An owner picks up an 8 kg robotic mower with one hand at its tail. We need the piece that the hand holds.

Measure x from the middle, y forward from the drive axle and z from the ground, in mm. The piece hangs under the body's rim, whose flat underside is at z 138. Two 3.9 mm thread-forming screws come down through the rim at (±58, -91) and reach 13 mm below it. The body's rear wall leans from y -68 at z 92 to y -79 at z 138. Behind, a moving bumper needs everything to stay forward of y -114. Fingers come from below and must close round the piece.

The load is 160 N, upward at first, then toward the tail once the mower hangs nose down. It gets wet and muddy. Make 20,000 a year.

A bar runs across at z 92 to 106, low enough for fingers to pass between it and the body. Two posts carry it up to the rim, and a short middle leg parts the two finger openings, each about 43 mm wide.

I mould it in PA6-GF30 for strength when wet. The bar is a trough, open at the top, with walls of 2.5 mm and a 2.6 mm floor. With 160 N at the middle of the 116 mm span, the moment is 4.6 N m. The front wall breaks off there for the middle leg; the floor and the rear wall alone carry it at about 41 MPa. The edges under the fingers are rounded by 1.5 mm, and eight 6 mm holes drain the bar. They miss the trough's two ends: each post fills it from wall to wall, and shuts off a pocket in front, 11 mm deep, that would hold water and mud. So each pocket has a 6 mm hole of its own through its floor, at (±58, -81).

The hanging mower is harder on the posts: 80 N x 39 mm on a 9.5 mm post with a screw hole gives about 38 MPa, and pries on its screw with some 660 N. That joint must be tested.

The part in build123d (millimetres):

```python
"""Rear grip."""

import math
from build123d import *

CUT = Mode.SUBTRACT
SIDES = (1, -1)  # right, left
BIG_PILOT = 3.1


def flare(z0, z1, draft):
    return abs(z1 - z0) * math.tan(math.radians(draft))


def both(places):
    """The places on the right, and their mirror images."""
    return [(s * p[0], *p[1:]) for p in places for s in (SIDES if p[0] else (1,))]


def whole(half):
    """An outline from its right half, listed from tail to nose."""
    return [*half, *((-p[0], *p[1:]) for p in reversed(half) if p[0])]


def outline(corners, z=0.0, grow=0.0):
    """A level wire through corners (x, y, radius), anticlockwise, set outward by grow."""
    points, edges, ends = [Vector(c[0], c[1], z) for c in corners], [], []
    for k, corner in enumerate(corners):
        a, b = (points[k] - points[k - 1]).normalized(), (points[(k + 1) % len(points)] - points[k]).normalized()
        out = Vector(a.Y + b.Y, -a.X - b.X) / (1 + a.dot(b))
        p, turn = points[k] + out * grow, math.atan2(a.cross(b).Z, a.dot(b))
        r = max(corner[2] + math.copysign(1, turn) * grow, 0.4) if len(corner) > 2 and corner[2] else 0
        reach = r * math.tan(abs(turn) / 2)
        ends.append((p - a * reach, p - out.normalized() * math.copysign(r / math.cos(turn / 2) - r, turn), p + b * reach, r))
    for (start, middle, end, r), following in zip(ends, ends[1:] + ends[:1]):
        edges += [Edge.make_three_point_arc(start, middle, end)] if r else []
        edges.append(Edge.make_line(end, following[0]))
    return Wire(edges)


def prism(corners, z0, z1, draft=1.0, grow=0.0):
    return Solid.make_loft([outline(corners, z0, grow), outline(corners, z1, grow + flare(z0, z1, draft))], ruled=True)


def turned(profile, at=(0, 0)):
    """A profile (radius, z) revolved about an upright axis."""
    face = Face(Wire.make_polygon([(at[0] + r, at[1], z) for r, z in profile]))
    return Solid.revolve(face, 360, Axis((at[0], at[1], 0), (0, 0, 1)))


def post(at, d, z0, z1, draft=1.0):
    return turned([(0, z0), (d / 2, z0), (d / 2 + flare(z0, z1, draft), z1), (0, z1)], at)


def pilot(at, d, z0, z1):
    """The drafted hole of a thread-forming screw, d across at half its depth."""
    way, more = math.copysign(1, z1 - z0), flare(z0, z1, 0.55) / 2
    return turned([(0, z0), (d / 2 - more, z0), (d / 2 + more, z1 - way * 0.4), (d / 2 + more + 0.4, z1), (0, z1)], at)


FLANGE_Z = 138
GRIP_SCREWS = both([(58, -91)])
GRIP = whole([(65, -112, 4), (65, -74, 2), (51, -74, 2), (51, -98, 3), (8, -98, 3), (8, -80, 3)])
GRIP_Z, GRIP_H = 92, 14
GRIP_HOLES = both([*((8 + 15.7 * k, -105) for k in range(4)), (58, -81)])  # the last two drain the pockets in front of the posts

top = GRIP_Z + GRIP_H
with BuildPart() as grip:
    add(prism(GRIP, GRIP_Z, top, 1.5, -0.4))
    fillet(grip.faces().sort_by(Axis.Z)[0].edges(), 1.5)
    add(prism(GRIP, GRIP_Z + 2.6, top + 1, 1.5, -2.8), mode=CUT)
    for p in GRIP_SCREWS:
        add(post(p, 9.5, FLANGE_Z, GRIP_Z + 1, 2))
        add([post(p, 4.6, FLANGE_Z - 17, GRIP_Z, 2.2), pilot(p, BIG_PILOT, FLANGE_Z - 14.5, FLANGE_Z)], mode=CUT)
    add([post(p, 6, GRIP_Z + 4, GRIP_Z - 1) for p in GRIP_HOLES], mode=CUT)

result = grip.part
```
